- Front half of a weatherproof housing round a tilt drive; IP66.
- Datum: middle of the horizontal tilt axis.
- The rear half meets it across a 5 mm gasket gap, centred on the axis plane. Six M4 screws join them, at x ±65, z +52 and at x ±138.5, z −31.5 and −96. Both halves should start from the same rough piece.
- Floor rim: 277 × 151 mm with chamfered corners, z −121 to −106, sealed by an O-ring. M4 threads at z −114: two in front at x ±59, one in each end 19 mm forward.
- Sleeves of 50 mm diameter, with O-rings, leave both ends on the axis.
- A flat plate 108 mm deep swings overhead, 66 mm from the axis, 60° each way. Arms pass at x ±148.
- Contents reach 65 mm forward.
- 200 a year; tooling below EUR 5,000.

The swinging plate rules out a square top, whose front corner it would strike. An arch of 67 mm radius, centred 7 mm below the axis, clears it by 6 mm upright and 2.5 mm at 60°.

Such a shape would need many welded seams in sheet, and a die-casting die costs too much for 200 a year. Sand-cast A356 fits the tooling limit, and the rear half can use the same pattern. Walls are 4 mm, and the sides have 1° of draft from the parting face.

The six screws lie in grooves open to the outside. Their heads seat 16 mm from the axis plane, so short M4 × 30 screws join two halves that are 160 mm deep together. The grooves stay outside the seal.

The ribs that wall these grooves off from the inside are 21 mm wide at the axis plane and widen by 1° a side toward the front, so that the sand inside draws out through the parting face. Ribs that narrowed by as much would make an undercut of 1.1 mm a side over their depth of up to 65 mm, and lock it in.

Machining is kept to the parting face, the lower edge with its two notches, the floor seat, the half bores for the sleeves (25.2 mm radius) and the screw holes. Tumbling rounds the edges before white powder coating.

CAD program (build123d, mm):

```python
"""Front cover."""

from math import acos, atan2, cos, degrees, hypot, pi, radians, sin, tan
from build123d import *

CLEARANCE = {3: 3.4, 4: 4.5, 5: 5.5, 8: 9.0}
SINK = 2.24
LEAD_IN = 0.5
DRAFT = 1.0
CAST_WALL = 4
CAST_FILLET = 2
TRIPOD_H = 705
BOX_TOP = 78
PEDESTAL_Z = TRIPOD_H + BOX_TOP
NECK_H = 45
DECK_Z = PEDESTAL_Z + NECK_H + 1
SKIRT_H = 22
DECK_H = 37
DECK_X, DECK_Y, DECK_INSET, DECK_RIM, DECK_R = 138.5, 75.5, 4.5, 7.5, 8
COVER_PLAY = 0.1
RIM_SCREW_Z, RIM_SCREW_X, RIM_SCREW_Y = 29, 59, 19
TILT_Z = PEDESTAL_Z + 189
COVER_X, COVER_FRONT_X, COVER_Y, COVER_CHAMFER, COVER_EDGE_R = 144, 116, 80, 18, 2.5
ARCH_R, ARCH_Z, CREASE_Z = 67, -7, -34
COVER_BOTTOM = DECK_Z + SKIRT_H - TILT_Z
SHOULDER = degrees(acos(ARCH_R / hypot(COVER_Y, CREASE_Z - ARCH_Z)) + atan2(CREASE_Z - ARCH_Z, COVER_Y))
COVER_SLOPE = COVER_CHAMFER / (COVER_X - COVER_FRONT_X)
PARTING = 2.5
SIDE_SCREW_X, SIDE_SCREW_ZS, TOP_SCREW = 138.5, (-31.5, -96), (65, 52)
GROOVE_W, GROOVE_END, SCREW_SEAT, SEAT_D, RIB_W = 9.5, 17, 16, 8, 21
NOTCH_X, NOTCH_W, NOTCH_H = 79, 14, 3
COVER_SEAT_TOP = DECK_Z + DECK_H + 1.2 - TILT_Z
SLEEVE_D = 50
SLEEVE_END = 145
SLEEVE_PLAY = 0.2
DOWN = (Align.CENTER, Align.CENTER, Align.MAX)
X = Vector(1, 0, 0)
Y = Vector(0, 1, 0)


def facing(points, way):
    """A place at each point, with its Z along way."""
    return [Plane(origin=p, z_dir=way).location for p in points]


def holes(points, way, d, depth, point=False):
    """Holes into a face that looks along way; point: they end in the drill's cone."""
    with Locations(*facing(points, way)):
        Cylinder(d / 2, depth, align=DOWN, mode=Mode.SUBTRACT)
        if point:
            with Locations((0, 0, -depth)):
                Cone(0, d / 2, d / 2 * tan(radians(31)), align=DOWN, mode=Mode.SUBTRACT)


def sinks(points, way, d, small):
    """90 degree cones from d down to small."""
    with Locations(*facing(points, way)):
        Cone(small / 2, d / 2, (d - small) / 2, align=DOWN, mode=Mode.SUBTRACT)


def countersunk(points, way, m, depth):
    holes(points, way, CLEARANCE[m], depth)
    sinks(points, way, SINK * m, CLEARANCE[m])


def deck_outline(inset=0.0, radius=DECK_R, end_play=0.0):
    """The rim that the covers close on: their plan, less a wall."""
    x, y, back = DECK_X - inset + end_play, DECK_Y - inset, (DECK_INSET + inset) * hypot(1, COVER_SLOPE)
    edge = lambda u: COVER_Y - back - (u - COVER_FRONT_X) * COVER_SLOPE
    quarter = [(x, edge(x)), (COVER_FRONT_X + (COVER_Y - back - y) / COVER_SLOPE, y)]
    half = quarter + [(-u, v) for u, v in quarter[::-1]]
    with BuildSketch() as outline:
        Polygon(*half, *[(-u, -v) for u, v in half], align=None)
        fillet(outline.vertices(), radius)
    return outline.sketch


def cover_section(x, inset, bottom):
    """Half the arch at x: upright front, sloping shoulder, round top."""
    r, a = ARCH_R - inset, radians(SHOULDER)
    on_arch = lambda t: (-r * cos(t), ARCH_Z + r * sin(t))
    with BuildSketch(Plane.YZ.offset(x)) as section:
        with BuildLine():
            Polyline(on_arch(pi / 2), (0, bottom), (inset - COVER_Y, bottom), (inset - COVER_Y, CREASE_Z - inset * tan(a / 2)), on_arch(a))
            ThreePointArc(on_arch(a), on_arch(pi / 3), on_arch(pi / 2))
        make_face()
    return section.sketch


def cover_body(wall, bottom):
    """The cover's outside, or with wall its inside: the arch with chamfered ends and drafted sides."""
    knee = COVER_FRONT_X - wall * tan(atan2(COVER_SLOPE, 1) / 2)
    side, tip = COVER_X - wall, COVER_X + 2
    with BuildPart() as body:
        loft([cover_section(x, wall + max(abs(x) - knee, 0) * COVER_SLOPE, bottom) for x in (-tip, -knee, knee, tip)], ruled=True)
        lean = 2 * COVER_Y * tan(radians(DRAFT))
        with BuildSketch():
            Polygon((-side, 0), (lean - side, -2 * COVER_Y), (side - lean, -2 * COVER_Y), (side, 0), align=None)
        extrude(amount=-2 * bottom, both=True, mode=Mode.INTERSECT)
        creases = [e for e in body.edges() if e.center().Y < -1 and e.center().Z > bottom + 1
                   and not (abs(e.tangent_at(0.5).X) > 0.5 and e.center().Z > ARCH_Z)]
        fillet(creases, COVER_EDGE_R + bool(wall) / 2)
    return body.part


COVER_SCREWS = [(s * x, z) for s in (-1, 1) for x, z in (TOP_SCREW, *((SIDE_SCREW_X, z) for z in SIDE_SCREW_ZS))]


def screw_channels(y, width):
    """A slot round each cover screw, open toward the outside."""
    with BuildSketch(Plane.XZ.offset(y)) as slots:
        for x, z in COVER_SCREWS:
            out = (x, z + 30) if z > 0 else (x + (30 if x > 0 else -30), z)
            SlotCenterPoint(((x + out[0]) / 2, (z + out[1]) / 2), out, width)
    return slots.sketch


def cover_casting(stock=0):
    """Half shell with grooves for its screws; stock on the parting face, the lower edge and the deck's seat."""
    with BuildPart() as room:
        add(cover_body(CAST_WALL, COVER_BOTTOM))
        extrude(screw_channels(0, RIB_W), COVER_Y, taper=-DRAFT, mode=Mode.SUBTRACT)  # the ribs widen toward the front, so that the sand draws
        fillet(room.edges(Select.NEW).filter_by(lambda edge: edge.center().Y < -1), CAST_FILLET)
        split(bisect_by=Plane.XY.offset(COVER_SEAT_TOP))
        extrude(Pos(Z=COVER_SEAT_TOP) * deck_outline(stock, end_play=COVER_PLAY), -DECK_H)
    with BuildPart() as cover:
        add(cover_body(0, COVER_BOTTOM - stock))
        add(room.part, mode=Mode.SUBTRACT)
        extrude(screw_channels(GROOVE_END, GROOVE_W), COVER_Y, taper=-DRAFT, mode=Mode.SUBTRACT)
        split(bisect_by=Plane.XZ.offset(PARTING - stock), keep=Keep.TOP)
    return cover.part


RIM_SCREW_AT = DECK_Z + RIM_SCREW_Z - TILT_Z
COVER_SIDE_X = COVER_X - RIM_SCREW_Y * tan(radians(DRAFT))
screw_hole = CLEARANCE[4]

with BuildPart() as cover:
    add(cover_casting())
    Cylinder(SLEEVE_D / 2 + SLEEVE_PLAY, 2 * SLEEVE_END, rotation=(0, 90, 0), mode=Mode.SUBTRACT)
    holes([(x, -GROOVE_END, z) for x, z in COVER_SCREWS], -Y, SEAT_D, GROOVE_END - SCREW_SEAT)
    holes([(x, -SCREW_SEAT, z) for x, z in COVER_SCREWS], -Y, screw_hole, SCREW_SEAT)
    countersunk([(s * RIM_SCREW_X, -COVER_Y, RIM_SCREW_AT) for s in (-1, 1)], -Y, 4, DECK_RIM)
    for s in (-1, 1):
        holes([(s * COVER_X, -RIM_SCREW_Y, RIM_SCREW_AT)], s * X, CLEARANCE[4], DECK_RIM)
        sinks([(s * (COVER_SIDE_X + LEAD_IN), -RIM_SCREW_Y, RIM_SCREW_AT)], s * X, SINK * 4 + 2 * LEAD_IN, CLEARANCE[4])
    with Locations(*[(s * NOTCH_X, -COVER_Y, COVER_BOTTOM) for s in (-1, 1)]):
        Box(NOTCH_W, 3 * DECK_INSET, 2 * NOTCH_H, mode=Mode.SUBTRACT)

result = cover.part
```
